- Job: the forearm of a 220 kg robot, from elbow housing to wrist reducer, round three nested shafts.
- Datum: the elbow housing's joint face, forward positive, in mm.
- Elbow: pilot bore 172; 24 M10 threads on a 206 circle; an 8 mm dowel 110 below the axis, standing 8 proud.
- Shaft bearings: two 70 × 100 × 16 from -28 to 4, seal 68 × 90 × 10 from 12 to 22. Three M5 screws with 20 mm washers, on a 114 circle, keep the bearings in from the rear.
- Wrist reducer: joint face at 738, spigot 150 × 12 long, 16 M8 screws on a 194 circle.
- Outer shaft: 55 across, 52 at the seal. A seal 52 × 72 × 8 at 647 to 655 keeps the reducer's grease out of the forearm; that grease needs a filling port.
- User equipment: two pairs of M10 threads on top, at 203 and 407, 54 apart across, 90 above the axis.
- Bending at the elbow 3,600 N m standing, twice that in motion; torsion 3,600 N m peak.
- Every kilogram loads the elbow drive. 1,000 a year.

Weight and bending pull against each other, and a wide thin tube answers both. I make the barrel 148 mm outside with a 12 mm wall, a section modulus of 161,000 mm³. Even the full elbow moment gives only 22 MPa standing and 45 in motion, so aluminium A356 will do. The straight barrel weighs about 7 kg; in iron it would be 18.

Flanges, seal wall and equipment ribs make this a casting. It is poured lying down on one long core that passes out at both ends. Both ends, the ribs and the port are then machined.

The rear nose enters the elbow housing and holds both shaft bearings and their seal. Its flange is 16 mm thick, and hard washers keep the M10 heads from sinking into the aluminium. Near the front a wall closes the bore down to the 72 mm seal seat, which makes a separate grease chamber for the reducer, with a G1/4 port on top. The front flange is 216 mm across and tapped for the reducer's screws.

CAD program (CadQuery, mm):

```python
"""Forearm tube. x counts forward from the elbow's pivot axis, so the elbow housing's joint face is at x = 243; z is up from the tube's own axis."""

import math
import cadquery as cq

STOCK = 3
DRAFT = 2
LEAD_IN = 0.8
TIGHT = 0.012
DOWEL_SLIDE = 0.03
PLUG_D, PLUG_CORE, PLUG_LENGTH = 13.157, 11.8, 12  # ISO 228 G1/4
TUBE_ROOT = 243
TUBE_END = 981
TUBE_R = 74
TUBE_WALL = 12
QUARTERS = (45, 135, 225, 315)
TUBE_PILOT = 172
PILOT_PLAY = 0.24
TUBE_FLANGE_R = 120
TUBE_RIBS, RIB_TOP, TUBE_NOSE = (446, 650), 90, 215
TUBE_SEAL_AT = 890  # in a wall that closes the wrist reducer's grease chamber


def polar(r, angle):
    return r * math.cos(math.radians(angle)), r * math.sin(math.radians(angle))


def front(x):
    """The front view at x: its coordinates are y and z."""
    return cq.Workplane("YZ", origin=(x, 0, 0))


def revolved(corners):
    """Revolves the half section (r, x) or (r, x, radius) about the tube's axis."""
    points = [(c[1], c[0]) for c in corners]
    section = cq.Sketch().polygon(points + points[:1])
    for r, x, *radius in corners:
        if radius:
            section = section.reset().vertices(cq.selectors.NearestToPointSelector((x, r, 0))).fillet(radius[0])
    return cq.Workplane("XY").placeSketch(section.reset()).revolve(360, (0, 0, 0), (1, 0, 0))


def bore(d, bottom, mouth):
    """A bore with a lead-in, from its bottom to its mouth."""
    r, out = d / 2, math.copysign(1, mouth - bottom)
    return revolved([(0, bottom), (r, bottom), (r, mouth - out * LEAD_IN),
                     (r + LEAD_IN + 0.5, mouth + out * 0.5), (0, mouth + out * 0.5)])


def holes(places, d, drill, depth, finished):
    """Drilled holes at the places. finished: how deep the tap or the reamer goes, drawn at the diameter d."""
    core = drill / 2
    point = core / math.tan(math.radians(70))
    tool = (
        cq.Workplane("XZ")
        .polyline([(0, 0.2), (core, 0.2), (core, -depth), (0, -depth - point)])
        .close()
        .revolve(360, (0, 0, 0), (0, 1, 0))
        .union(cq.Workplane("XY", origin=(0, 0, 0.2)).circle(d / 2).extrude(-finished - 0.2))
        .val()
    )
    return places.eachpoint(lambda loc: tool.moved(loc), True)


# The casting
tube = revolved([
    (0, TUBE_NOSE - STOCK), (66, TUBE_NOSE - STOCK), (70, 230), (TUBE_PILOT / 2 - 2, 232),
    (TUBE_PILOT / 2 + STOCK, 235), (TUBE_PILOT / 2 + STOCK, TUBE_ROOT - STOCK),
    (TUBE_FLANGE_R, TUBE_ROOT - STOCK), (TUBE_FLANGE_R, TUBE_ROOT + 18, 3), (87, TUBE_ROOT + 21.5, 6),
    (82, 300, 200), (TUBE_R, 440, 600), (TUBE_R, 935, 30),
    (92, 950, 10), (108, 954, 6), (108, TUBE_END), (0, TUBE_END),
])
rib = cq.Sketch().rect(24, 80).vertices().fillet(10).reset()
for x in TUBE_RIBS:
    tube = tube.union(
        cq.Workplane("XY", origin=(x, 0, 56)).placeSketch(rib).extrude(RIB_TOP - 56, taper=DRAFT)
    )
tube = tube.union(cq.Workplane("XY", origin=(912, 0, 66)).circle(14).extrude(14, taper=DRAFT))

# The room inside
tube = tube.cut(revolved([
    (0, TUBE_NOSE - 60), (41, TUBE_NOSE - 60), (41, 272), (66, 290, 10), (TUBE_R - TUBE_WALL, 430),
    (TUBE_R - TUBE_WALL, TUBE_SEAL_AT - 4, 6), (32, TUBE_SEAL_AT - 4), (32, TUBE_SEAL_AT + 10),
    (TUBE_R - TUBE_WALL, TUBE_SEAL_AT + 10, 4),
    (TUBE_R - TUBE_WALL, 940), (72, 965), (72, TUBE_END + 60), (0, TUBE_END + 60),
]))

# Nose face, joint face around the pilot, and the seat of the bolts' washers
tube = tube.cut(front(TUBE_NOSE - STOCK - 1).circle(75).extrude(STOCK + 1))
tube = tube.cut(
    front(TUBE_ROOT - 14).circle(TUBE_FLANGE_R + 5).circle((TUBE_PILOT - PILOT_PLAY) / 2).extrude(14)
)
tube = tube.cut(front(TUBE_ROOT + 16).circle(TUBE_FLANGE_R + 4).circle(92).extrude(6))

# Bearing, seal and wrist reducer bores
tube = tube.cut(bore(100 - TIGHT, TUBE_NOSE + 32, TUBE_NOSE))
tube = tube.cut(bore(90, TUBE_NOSE + 50, TUBE_NOSE + 32))
tube = tube.cut(bore(72, TUBE_SEAL_AT, TUBE_SEAL_AT + 10))
tube = tube.cut(bore(150, TUBE_END - 14, TUBE_END))

# Elbow joint: M10 clearance holes and the dowel's hole
tube = tube.cut(front(TUBE_ROOT - 0.2).polarArray(103, 7.5, 360, 24).circle(11 / 2).extrude(17.2))
dowel = cq.Workplane("ZY", origin=(TUBE_ROOT, 0, 0)).pushPoints([(-110, 0)])
tube = tube.cut(holes(dowel, 8 + DOWEL_SLIDE, 7.7, 11, 11))

# M8 for the roll case
case_bolts = [polar(97, middle + step) for middle in QUARTERS for step in (-15, -5, 5, 15)]
tube = tube.cut(holes(front(TUBE_END).pushPoints(case_bolts), 8, 6.8, 20, 17))

# M10 in the ribs
rib_bolts = [(x, y) for x in TUBE_RIBS for y in (-27, 27)]
tube = tube.cut(holes(cq.Workplane("XY", origin=(0, 0, RIB_TOP)).pushPoints(rib_bolts), 10, 8.5, 18, 15))

# M5 in the nose; their washers hold the shaft bearings
keepers = cq.Workplane("ZY", origin=(TUBE_NOSE, 0, 0)).polarArray(57, 90, 360, 3)
tube = tube.cut(holes(keepers, 5, 4.2, 14, 12))

# grease inlet of the wrist reducer
port = cq.Workplane("XY", origin=(0, 0, 80)).pushPoints([(912, 0)])
tube = tube.cut(holes(port, PLUG_D, PLUG_CORE, 24, PLUG_LENGTH + 3))

result = tube
```
